- First roller on each side of a conveyor for circuit boards. It carries the board's edge and steers in a board that arrives up to 3 mm off line.
- Datum: the board's edge line; outward is positive.
- Axle: 6 mm, fixed, 8 mm below the board. Its head is at -5 mm and the rail's face at +25 mm.
- Bearings: a 686 (13 x 5 mm) and an MR106 (10 x 3 mm).
- Drive: a 2 mm round cord at +22 mm, on a groove floor of 13 mm.
- Load: up to 15 N from the board, plus the cord's pull.
- The boards are sensitive to static.
- The next roller's flange begins 24 mm from the axle.
- 400 a year.

Steering is the main task. From the 16 mm tread a cone rises to 28 mm between +0.3 and +3.3 mm. At board height the flange starts √(14² - 8²) = 11.5 mm before the axle, so a board 3 mm off line is eased in over that distance. The flange still clears the next one by 10 mm.

The material is a static-dissipative acetal, which slides well against a board's edge. The roller is turned from bar.

Each load gets its own bearing. The 686 sits in the tread end, under the board; the MR106 sits in the other end, under the cord. Both seats are slightly tight and have lead-ins. The wall over each is about 1.5 mm, thin but lightly loaded. Between them the bore is 8.5 mm and clears the axle.

The roller runs from -4.8 to +24.8 mm, with 0.2 mm free at each end. The body is 17 mm in diameter and has a second groove at +17.5 mm.

CAD program (FreeCAD, mm):

```python
"""Entry roller. The first on each rail: its taller cone steers an arriving board into the lane."""

import FreeCAD as App
import Part
from FreeCAD import Vector

UP = Vector(0, 0, 1)
DOWN = Vector(0, 0, -1)
LEAD_IN = 0.5
ROLLER_D = 16
ROLLER_BODY = 17
ROLLER_VS = (-4.8, 24.8)
ROLLER_BORE = 8.5
ROLLER_FLANGE_VS, ROLLER_SEAT, TREAD_SEAT = (0.3, 1.3, 3), (9.94, 3.2), (12.94, 5)
ENTRY_FLANGE, ENTRY_FLANGE_VS = 28, (ROLLER_FLANGE_VS[0], 3.3, 5)  # lead-in of 3 at the infeed, IPC-SMEMA-9851
GROOVE_W = 2
GROOVE_VS = (17.5, 22)
ROLLER_GROOVE = 13


def about(width, middle=0):
    return middle - width / 2, middle + width / 2


def drilled(points, out, d, depth):
    """Holes from points on a face that looks toward out."""
    return [Part.makeCylinder(d / 2, depth, Vector(*p), -out) for p in points]


def countersunk(points, out, d, top):
    return [Part.makeCone(top / 2, d / 2, (top - d) / 2, Vector(*p), -out) for p in points]


def seat(points, out, d, depth):
    """Bored fits with a lead-in."""
    return drilled(points, out, d, depth) + countersunk(points, out, d, d + 2 * LEAD_IN)


def half_section(points):
    """The outline of a round piece from (diameter, z) points, to revolve about Z."""
    corners = [Vector(d / 2, 0, z) for d, z in points]
    return Part.Face(Part.makePolygon(corners + corners[:1]))


def groove(floor, rim, ends):
    return [(rim, ends[0]), (floor, ends[0]), (floor, ends[1]), (rim, ends[1])]


flange = ENTRY_FLANGE
flange_vs = ENTRY_FLANGE_VS

root, crest, back = flange_vs
tread = [(ROLLER_D, ROLLER_VS[0]), (ROLLER_D, root), (flange, crest), (flange, back), (ROLLER_BODY, back)]
grooves = [p for v in GROOVE_VS for p in groove(ROLLER_GROOVE, ROLLER_BODY, about(GROOVE_W, v))]
section = half_section([(ROLLER_BORE, ROLLER_VS[0]), *tread, *grooves, (ROLLER_BODY, ROLLER_VS[1]), (ROLLER_BORE, ROLLER_VS[1])])
roller = section.revolve(Vector(0, 0, 0), UP, 360)
for tool in seat([(0, 0, ROLLER_VS[1])], UP, *ROLLER_SEAT):  # a ball bearing takes the pull of the cords; the rail keeps it in
    roller = roller.cut(tool)
for tool in seat([(0, 0, ROLLER_VS[0])], DOWN, *TREAD_SEAT):  # a 686 bearing carries the board; the axle's head meets its inner ring only
    roller = roller.cut(tool)

result = roller.removeSplitter()
Part.show(result)
```
